- Turns two worms together, so that both sides of a roll bank rise and sink alike.
- Datum: the middle between the two bearing blocks; the front is negative.
- Worms: bore 14 mm, centred at -300 and +300 mm. Their plain hubs, 21 mm in diameter, lie 272 to 286 mm from the middle.
- Bearing blocks: cast iron, bore 12 mm, 330 to 350 mm from the middle at both ends. They also take the end thrust.
- A knob with a 12 mm bore, 20 mm deep, begins 1 mm in front of the front block's outer face. Its round hub spans 351 to 366 mm.
- Turned by a hand crank: up to 8 N m, in both directions, slowly.
- The far worm may not lag noticeably. One turn moves the rolls by 0.1 mm.
- Greased, with some oil and scale about.
- 120 a year.

Bright C45 bar of 14 mm already fits the worms, so only the ends need turning. The journals are 11.95 mm, for 0.05 mm of play in the blocks.

The shoulders stand 329.9 mm from the middle, 0.1 mm short of each block. They locate the shaft endways, with no collars or clips. The rear journal ends flush with its block; the front one goes on for 20 mm to carry the knob. That makes 720 mm in all.

Cross holes of 4 mm fix the worms at 278 mm on either side and the knob at -360 mm, each inside a plain hub. A pin passes the torque both ways without play and can be driven out again. The full 8 N m puts 53 MPa of shear on the knob's pin.

Between the worms, half the torque twists the shaft by 0.4°. At 0.1 mm a turn the far side lags by about 0.0001 mm, so a thicker shaft would gain nothing.

The model, in FreeCAD:

```python
"""Worm shaft."""

import FreeCAD as App
import Part
from FreeCAD import Vector

RUN = 0.05
FRAME_Y = 325
FRAME_T = 25
OUTER_Y = FRAME_Y + FRAME_T
WORM_Y = 300
SIDES = (-1, 1)

WORM_BLOCK = (42, 20, 48)

inside = OUTER_Y - WORM_BLOCK[1] - 0.1

# The journals are one long round, chamfered at both ends
start = -OUTER_Y - 20
journals = Part.makeCylinder((12 - RUN) / 2, OUTER_Y - start, Vector(0, 0, start))
journals = journals.makeChamfer(0.5, [e for e in journals.Edges if isinstance(e.Curve, Part.Circle)])

# The thicker middle runs between the worm blocks
middle = Part.makeCylinder(14 / 2, 2 * inside, Vector(0, 0, -inside))
shaft = journals.fuse(middle).removeSplitter()

# Cross holes along y
holes = [
    Part.makeCylinder(4 / 2, 30, Vector(0, -15, z), Vector(0, 1, 0))
    for z in [s * (WORM_Y - 22) for s in SIDES] + [-OUTER_Y - 10]
]

result = shaft.cut(holes)
Part.show(result)
```
